On a robot's turning waist we need a small piece that does two jobs. It shows the zero position over a mark on the fixed base, and at each end of the turn it pushes against a stop.

Datum: waist axis, floor level. It hangs from the turning rim, which offers a flat seat at z 197, 27 mm wide and at radius 197.5 to 214.5, with 14 mm of iron above it. The zero mark is at z 166, in the middle of the piece's width. The stop's nose is 20 mm wide, 11.6 mm thick from radius 198.3, and its flanks are flat up to z 190. Its body ends at z 164, and the piece must pass over that. The base's wall is at radius 182.

The waist drive's peak, 2,400 Nm, comes to 11.8 kN, sideways. After a crash the piece is replaced from below. 400 a year.

The load decides here: 11.8 kN sideways on a piece that hangs from one face. I take a solid block of C45, milled from flat bar, 30 wide, 20 deep and 25 high.

It ends at z 172, which is 8 mm above the stop's body and leaves 18 mm of height in contact with the nose. Beside the block's rounded corner 9.9 mm of depth bear, so the pressure is 11,800 / (18 × 9.9) = 66 MPa. But over the lower 8 mm the screws' counterbores leave only 1.5 mm of wall behind the flank, which may bend in. The 10 mm above them then take 11,800 / (10 × 9.9) = 119 MPa, which C45 bears without hardening.

Two M6 screws go up from below, 16 mm apart, with their heads sunk 8 mm, so a fitter can change the piece in place. If friction gives way, they see 11,800 / (2 × 20.1) = 294 MPa of shear. The push, up to 16 mm below the seat, tips the block over the seat's edge and also pulls at one of them with up to 11.8 × 16 / 21.5 = 8.8 kN, so they are of grade 12.9. The block is centred over the zero mark. Its upright corners have a 4 mm radius.

The part in build123d (millimetres):

```python
"""Waist pointer."""

import functools
import math
from dataclasses import dataclass, replace
from build123d import *

X, Y, Z = Vector(1, 0, 0), Vector(0, 1, 0), Vector(0, 0, 1)
FLOOR = Vector(0, 0, 0)  # origin of base and turret
STOCK = 3
LEAD = 0.5  # lead-in chamfer
PITCH = {3: 0.5, 4: 0.7, 5: 0.8, 6: 1, 8: 1.25, 10: 1.5, 12: 1.75, 16: 2}
TAP_DRILL = {3: 2.5, 4: 3.3, 5: 4.2, 6: 5, 8: 6.8, 10: 8.5, 12: 10.2, 16: 14}
CLEARANCE = {3: 3.4, 4: 4.5, 5: 5.5, 6: 6.6, 8: 9, 10: 11, 12: 13.5, 16: 18}
HEAD = {3: 5.5, 4: 7, 5: 8.5, 6: 10, 8: 13, 10: 16, 12: 18, 16: 24}
KEY = {3: 2.5, 4: 3, 5: 4, 6: 5, 8: 6, 10: 8, 12: 10, 16: 14}
COUNTERBORE = {3: 6.5, 4: 8, 5: 10, 6: 11, 8: 15, 10: 18, 12: 20, 16: 30}
POINT = 1 / math.tan(math.radians(70))  # height of a 140 degree drill point, a millimetre of radius
ADD = Mode.ADD
CUT = Mode.SUBTRACT


def spot(axis, level, u=0, v=0):
    """The point (u, v) of the plane across an axis. X: u, v = y, z. Y: x, z. Z: x, y."""
    return Vector(level, u, v) if axis.X else Vector(u, level, v) if axis.Y else Vector(u, v, level)


def polar(r, angle, centre=(0, 0)):
    return centre[0] + r * math.cos(math.radians(angle)), centre[1] + r * math.sin(math.radians(angle))


def ring(pcd, count, start=0, centre=(0, 0)):
    return [polar(pcd / 2, start + 360 * k / count, centre) for k in range(count)]


def oblong(u0, u1, v0, v1, r=0):
    return [(u0, v0, r), (u1, v0, r), (u1, v1, r), (u0, v1, r)]


def bends(corners):
    """For each corner (u, v, radius): its point, the directions in and out, the angle that it turns and its radius."""
    points = [Vector(*c[:2]) for c in corners]
    for k, c in enumerate(corners):
        way_in, way_out = (points[k] - points[k - 1]).normalized(), (points[(k + 1) % len(points)] - points[k]).normalized()
        yield points[k], way_in, way_out, math.atan2(way_in.cross(way_out).Z, way_in.dot(way_out)), c[2] if len(c) > 2 else 0


def spans(corners):
    """The lines (start, end) and arcs (start, middle, end, signed radius) of an outline."""
    rounds = []
    for point, way_in, way_out, angle, r in bends(corners):
        back, bulge = r * abs(math.tan(angle / 2)), r / math.cos(angle / 2) - r
        middle = point + (way_out - way_in).normalized() * bulge if r else point
        rounds.append((point - way_in * back, middle, point + way_out * back, math.copysign(r, angle)))
    for this, following in zip(rounds, rounds[1:] + rounds[:1]):
        if this[3]:
            yield this
        if (following[0] - this[2]).length > 1e-5:
            yield this[2], following[0]


def sketch(corners, place):
    """The face inside an outline; place(u, v) says where it lies."""
    runs = [[place(p.X, p.Y) for p in span[:3]] for span in spans(corners)]
    return Face(Wire([Edge.make_line(*run) if len(run) == 2 else Edge.make_three_point_arc(*run) for run in runs]))


def across(axis, level, corners):
    return sketch(corners, lambda u, v: spot(axis, level, u, v))


def prism(axis, corners, start, end, mode=ADD):
    extrude(across(axis, start, corners), end - start, dir=axis, mode=mode)


def turn(axis, profile, centre=(0, 0), mode=ADD):
    """Revolves a profile of corners (radius, level, fillet) about an axis through centre."""
    face = sketch(profile, lambda r, h: spot(axis, h, centre[0], centre[1] + r))
    revolve(face, Axis(spot(axis, 0, *centre), axis), mode=mode)


def bit(profile):
    """The solid of a profile about z, to be placed many times."""
    return Solid.revolve(sketch(profile, lambda r, h: Vector(r, 0, h)), 360, Axis.Z)


def cut(*features):
    """Takes holes, seats and flats out of the part."""
    for feature in features:
        add(feature, mode=CUT)


def frame(origin, axis, toward=None):
    """The place of a round piece: its z along axis, its x toward."""
    return Location(Plane(origin, x_dir=toward or (Y if axis.X else X), z_dir=axis))


@dataclass(frozen=True)
class Holes:
    """Plain holes from points, against up. fit: reamed."""
    points: tuple
    up: Vector
    d: float
    depth: float
    fit: bool = False

    def places(self, origin=FLOOR):
        at = Pos(origin) if isinstance(origin, Vector) else origin
        return [at * frame(p, self.up) for p in self.points]

    def seen_from(self, place):
        """The same pattern in the coordinates of a piece that stands at place."""
        own = Plane(place)
        return replace(self, points=tuple(own.to_local_coords(p) for p in self.points), up=own.to_local_coords(own.origin + self.up))

    def turned_over(self):
        return replace(self, up=-self.up)

    def repeated(self, profile):
        tool = bit(profile)
        return [tool.moved(place) for place in self.places()]

    def drilled(self):
        r = self.d / 2
        return self.repeated([(0, STOCK), (r, STOCK), (r, -self.depth), (0, -self.depth - r * POINT)])


@dataclass(frozen=True)
class Bolts(Holes):
    """Screws M d x depth whose heads bear at points and clamp grip. sunk: counterbore; wall: a thread that goes through;
    passage: the depth to which the tap drill runs on behind a plug."""
    grip: float = 0
    sunk: float = 0
    wall: float = 0
    passage: float = 0
    point: float = POINT
    kind: str = "ISO4762"

    @property
    def name(self):
        return f"{self.kind} M{self.d}x{self.depth}"

    @property
    def thread(self):
        return math.ceil(max(self.depth - self.grip, self.wall) + 2 * PITCH[self.d])

    @property
    def pilot(self):
        return self.passage or self.thread + math.ceil(2 * PITCH[self.d])

    def clear(self):
        r, wide, end = CLEARANCE[self.d] / 2, COUNTERBORE[self.d] / 2, -self.grip - LEAD
        top = [(0, self.sunk), (wide, self.sunk), (wide, 0), (r, 0)] if self.sunk else [(0, LEAD), (r, LEAD)]
        return self.repeated(top + [(r, end), (0, end)])

    def tapped(self):
        r, core, top = self.d / 2, TAP_DRILL[self.d] / 2, -self.grip
        steps = [(0, LEAD), (r, LEAD), (r, -self.thread), (core, -self.thread), (core, -self.pilot), (0, -self.pilot - core * self.point)]
        return self.repeated([(u, top + h) for u, h in steps])

    def threads(self):
        ends = [(p - self.up * self.grip, p - self.up * (self.grip + (self.wall or self.thread))) for p in self.points]
        return [{"male": False, "d": self.d, "pitch": PITCH[self.d], "from": list(a), "to": list(b)} for a, b in ends]

    def screws(self, origin=FLOOR):
        return [place * make_screw(self.kind, self.d, self.depth) for place in self.places(origin)]


def bolts(up, level, spots, d, length, grip, **more):
    return Bolts(tuple(spot(up, level, *s[:2]) for s in spots), up, d, length, grip=grip, **more)


@functools.cache
def make_screw(kind, d, length):
    r, head, tip = d / 2, HEAD[d] / 2, min(0.12 * d, 0.6)
    shank = [(0, -length), (r - tip, -length), (r, tip - length), (r, 0)]
    top, key, socket = {"ISO4762": (d, KEY[d], 0.55 * d), "ISO7380": (0.55 * d, 0.625 * d, 0.33 * d), "ISO4026": (0, d / 2, 0.5 * d)}[kind]
    crown = {"ISO4762": [(head, 0), (head, 0.9 * d), (0.9 * head, d)],
        "ISO7380": [(0.95 * d, 0), (0.95 * d, 0.08 * d), (0.86 * d, 0.22 * d), (0.39 * d, top)], "ISO4026": []}[kind]
    with BuildPart() as screw:
        turn(Z, [*shank, *crown, (0, top)])
        prism(Z, ring(key / math.cos(math.pi / 6), 6), top - socket, top, CUT)
    return screw.part


POINTER, POINTER_LEVELS = oblong(-15, 15, -216, -196, 4), (172, 197)  # hangs from the rim, shows the waist's zero, and meets its stop
POINTER_BOLTS = bolts(-Z, POINTER_LEVELS[1] - 17, [(-8, -205), (8, -205)], 6, 25, 17, sunk=8)

with BuildPart() as pointer:
    prism(Z, POINTER, *POINTER_LEVELS)
    cut(POINTER_BOLTS.clear())

result = pointer.part
```
